Please design the plate that ties a welding robot's pedestal to a concrete floor. Take the middle of its upper face as datum. A square steel column, 450 mm over its outside with 8 mm walls and corners rounded to about 20 mm, is centred on that face and welded to it. Four M20 anchors stand at ±300 mm in both directions, with 37 mm washers. The customer gives us 800 × 800 mm of floor.

The station weighs about 400 kg, and at the drives' peak it tries to tip with 3,300 N m in any direction. People walk round it and wipe it down, and it's painted after welding. We need 800 a year.

The worst tilt is diagonal. If one anchor then holds alone, 3,300 N m over 849 mm is 3.9 kN. It bends the corner over about 114 mm, from the anchor to the column's corner, where the plate is some 370 mm wide. At 19.05 mm thick that makes about 20 MPa, so S235 is ample and the plate stays stiff under the arm.

It is a laser-cut blank, 700 mm square, which leaves 50 mm round each anchor's centre and stays inside the floor space. The corners are rounded to 25 mm. The anchor holes are 22 mm, for some play against holes drilled in concrete. There is a 200 mm hole in the middle. Only the upper edge gets a 0.5 mm chamfer, since hands and paint meet that one and the lower edge lies on the floor.

CAD program (build123d, mm):

```python
"""Foot plate. z = 0 is its underside; the brief's datum, the middle of the upper face, lies at z = 19.05."""

import math
from collections import namedtuple
from build123d import *

FRONT, REAR, LEFT, RIGHT, UP, DOWN = (Vector(v) for v in ((1, 0, 0), (-1, 0, 0), (0, 1, 0), (0, -1, 0), (0, 0, 1), (0, 0, -1)))
ORIGIN = Vector(0, 0, 0)
LEAD_IN = 0.5
EDGE_BREAK = 0.5
BREAK_PAST = 0.3
PITCH = {3: 0.5, 4: 0.7, 5: 0.8, 6: 1, 8: 1.25, 10: 1.5, 12: 1.75, 16: 2, 32: 1.5}
PLATE = 19.05
FOOT_SIDE, ANCHOR_SQUARE = 700, 600
TOP_SIDE = 480
PEDESTAL_HOLE = 200


def frame(at, way):
    return Plane(Vector(at), x_dir=LEFT if abs(way.X) > 0.9 else FRONT, z_dir=way)


def on(at, way, turn=0):
    """The place of a piece whose z points that way."""
    return frame(at, way).location * Rot(0, 0, turn)


def top_view(z):
    return frame((0, 0, z), UP)


def polar(radius, angle, z=0):
    return Vector(radius * math.cos(math.radians(angle)), radius * math.sin(math.radians(angle)), z)


def square(side, z=0):
    return [Vector(x * side / 2, y * side / 2, z) for x, y in ((1, 1), (-1, 1), (-1, -1), (1, -1))]


def wrap(circles, inset=0):
    """The outline of a band that runs anticlockwise round circles (x, y, radius); a negative radius is a hollow, 0 a corner."""
    rounds = [(Vector(x, y), r - inset) for x, y, r in circles]
    normals = [math.degrees(math.atan2((b - a).Y, (b - a).X) - math.acos((p - q) / (b - a).length)) for (a, p), (b, q) in zip(rounds, rounds[1:] + rounds[:1])]
    edges = []
    for k, ((a, p), (b, q)) in enumerate(zip(rounds, rounds[1:] + rounds[:1])):
        swing = (normals[k] - normals[k - 1]) % 360 - 360 * (p < 0)
        if p:
            edges.append(Edge.make_three_point_arc(*(a + polar(p, normals[k - 1] + swing * f) for f in (0, 0.5, 1))))
        edges.append(Edge.make_line(a + polar(p, normals[k]), b + polar(q, normals[k])))
    return Wire(edges)


def corners(points):
    """The circles of an anticlockwise polygon whose corners are (x, y) or (x, y, radius)."""
    circles = []
    for a, b, c in zip(points[-1:] + points[:-1], points, points[1:] + points[:1]):
        r, tip = (b[2] if len(b) > 2 else 0), Vector(b[:2])
        u, v = (Vector(a[:2]) - tip).normalized(), (Vector(c[:2]) - tip).normalized()
        centre = tip + (u + v) * (r / abs(u.cross(v).Z)) if r else tip
        circles.append((centre.X, centre.Y, math.copysign(r, v.cross(u).Z)))
    return circles


def slab(circles, plane, depth, inset=0, draft=0, edge=0):
    """An outline extruded from a plane, with draft and a rounded far edge."""
    with BuildPart() as block:
        foot = Face(wrap(circles, inset))
        if draft:
            loft([foot, Pos(0, 0, abs(depth)) * Face(wrap(circles, inset + abs(depth) * math.tan(math.radians(draft))))], ruled=True)
        else:
            extrude(foot, amount=abs(depth), dir=UP)
        if edge:
            fillet(block.faces().sort_by(Axis.Z)[-1].edges(), edge)
    return plane * (block.solid() if depth > 0 else block.solid().mirror(Plane.XY))


def spun(points, at=ORIGIN, way=UP):
    """An anticlockwise section (radius, height, corner radius) revolved about an axis."""
    return on(at, way, 100) * Solid.revolve(Plane.XZ * Face(wrap(corners(points))), 360, Axis.Z)


def rod(at, way, d, long):
    return Solid.make_cylinder(d / 2, long, frame(at, way))


Bore = namedtuple("Bore", "at way d rise cored fit", defaults=(0, False))  # at: middle of its floor; cored: the hole that is there before
Pocket = namedtuple("Pocket", "circles plane way rise inset", defaults=(0,))  # plane: its floor
Drilled = namedtuple("Drilled", "points way d deep reamed", defaults=(False,))
Tapped = namedtuple("Tapped", "points way d deep through fine", defaults=(False, None))  # fine: the pitch, if it isn't the coarse one
Sunk = namedtuple("Sunk", "points way d rise")  # seats for screw heads; points: on their floors
Spigot = namedtuple("Spigot", "at way d rise outer")  # what stands when the face round it is milled down
Behind = namedtuple("Behind", "at way d wide outer")  # the back of a flange, faced with a disc cutter
Rim = namedtuple("Rim", "at way d mouth", defaults=(False,))  # the broken edge of a round face, or of a mouth in it
Border = namedtuple("Border", "circles plane way inset", defaults=(0,))  # the broken edge round a face of any outline


def cutters(f):
    """The room that one feature takes."""
    if isinstance(f, Pocket):
        return [Solid.extrude(f.plane * Face(wrap(f.circles, f.inset)), f.way * f.rise)]
    low = EDGE_BREAK + BREAK_PAST
    if isinstance(f, Border):
        side = f.way.dot(f.plane.z_dir)
        foot = f.plane.offset(-side * low)
        return [slab(f.circles, foot, side * 2 * low, f.inset - 2) - slab(f.circles, foot, side * 3 * low, f.inset - BREAK_PAST, 45)]
    r = f.d / 2
    if isinstance(f, Rim):
        side = -1 if f.mouth else 1
        tip = r + side * BREAK_PAST
        return [spun([(tip, -low), (tip, low), (tip - side * 2 * low, low)][::side], f.at, f.way)]
    if isinstance(f, Bore):
        mouth = [(r, f.rise - LEAD_IN), (r + 2 * LEAD_IN, f.rise + LEAD_IN)] if f.fit else [(r, f.rise)]
        return [spun([(0, 0), (r, 0), *mouth, (0, mouth[-1][1])], f.at, f.way)]
    if isinstance(f, Spigot):
        return [spun([(r, 0), (f.outer / 2, 0), (f.outer / 2, f.rise + LEAD_IN), (r - 2 * LEAD_IN, f.rise + LEAD_IN), (r, f.rise - LEAD_IN)], f.at, f.way)]
    if isinstance(f, Behind):
        return [spun([(r, -f.wide), (f.outer / 2, -f.wide), (f.outer / 2, 0), (r, 0)], f.at, f.way)]
    if isinstance(f, Sunk):
        return [rod(p, f.way, f.d, f.rise) for p in f.points]
    if isinstance(f, Tapped) and not f.through:
        pitch = f.fine or PITCH[f.d]
        core, end = r - pitch / 2, -f.deep - 2 * pitch
        return [spun([(0, end - 0.36 * core), (core, end), (core, -f.deep), (r, -f.deep), (r, 1), (0, 1)], p, f.way) for p in f.points]
    end, tip = -f.deep - 0.5, 0.36 * r * (isinstance(f, Drilled) and not f.reamed)
    return [spun([(0, end - tip), (r, end), (r, 1), (0, 1)], p, f.way) for p in f.points]


def machine(features):
    """Takes faces, bores, pockets and holes off the piece that is being built."""
    if features:
        add([tool for f in features for tool in cutters(f)], mode=Mode.SUBTRACT)


def outline(circles, inset=0, mode=Mode.ADD):
    add(Face(wrap(circles, inset)), mode=mode)


FOOT_OUTLINE, TOP_OUTLINE = ([(p.X, p.Y, r) for p in square(side - 2 * r)] for side, r in ((FOOT_SIDE, 25), (TOP_SIDE, 10)))
FOOT_PLATE_EDGES = [Border(FOOT_OUTLINE, top_view(PLATE), UP)]
FOOT_PLATE_CUTS = [Drilled(square(ANCHOR_SQUARE, PLATE), UP, 22, PLATE)]


def foot_plate_blank():
    with BuildSketch() as blank:
        outline(FOOT_OUTLINE)
        Circle(PEDESTAL_HOLE / 2, mode=Mode.SUBTRACT)
    return blank.sketch


blank = foot_plate_blank()
thick = PLATE
features = FOOT_PLATE_EDGES + FOOT_PLATE_CUTS

with BuildPart() as piece:
    extrude(blank, amount=thick, dir=UP)
    machine(features)

result = piece.part
```
